One link of a robotic thumb has to pass over a neighbouring plate and a screw head that stands 0.6 mm proud of it. A support at each end must hold the link up and let it swing.

- The link is 1.5 mm thick, with a reamed 3.2 mm hole, and needs 0.2 mm of end play.
- An M2 screw with a 4 mm head runs through the support into tapped acrylic, level with the neighbouring plate.
- At least 0.5 mm must stay free above the proud screw head.
- The link pulls with up to 35 N.
- The screw's clamping force, about 100 N, must not crush the acrylic.
- Dry running, indoors; 1,600 a year.

The proud head and its clearance ask for at least 1.1 mm of lift. The bush has a collar 1.4 mm thick; with 0.1 mm of play the link runs 1.5 mm over the plate and 0.9 mm over the screw head. More lift would only lengthen the lever with which the link tips the bush.

The collar is 5 mm wide, so the screw presses on the acrylic with 100 N / 16 mm² = 6 MPa. It also steadies the bush against the tipping pull.

Above the collar the tube is 3.16 mm across and 1.7 mm long. The link therefore keeps its end play when the screw is tight, and the 4 mm head retains it. The pull bears with 35 N / (3.16 × 1.5 mm²) = 7 MPa, which is light. The bush is turned and drilled to 2.1 mm in one chucking, then nickel plated.

CAD program (build123d, mm):

```python
"""Thumb link bush."""

from build123d import *

UP = (Align.CENTER, Align.CENTER, Align.MIN)
LINK_T = 1.5
LINK_HOLE = 3.2
RUNNING_FIT = 0.04
SLEEVE_BORE = 2.1
SIDE_PLAY = 0.1  # at each face of a turning plate, whose sheet is gauged to 0.1
BUSH_D = LINK_HOLE - RUNNING_FIT
BUSH_L = LINK_T + 2 * SIDE_PLAY
COLLAR_D = 5
THUMB_COLLAR_T = 1.4  # lifts the thumb's long link over the anchor plate and the knuckle screw
TURN_CHAMFER = 0.2
diameter = BUSH_D
length = BUSH_L
flange_d = COLLAR_D
flange_t = THUMB_COLLAR_T
lead_in = TURN_CHAMFER
bore = SLEEVE_BORE

with BuildPart() as tube:
    Cylinder(flange_d / 2, flange_t, align=UP)
    Cylinder(diameter / 2, flange_t + length, align=UP)
    chamfer(tube.edges().filter_by(GeomType.CIRCLE).sort_by(Axis.Z)[-1], lead_in)
    Cylinder(bore / 2, flange_t + length, align=UP, mode=Mode.SUBTRACT)

result = tube.part
```
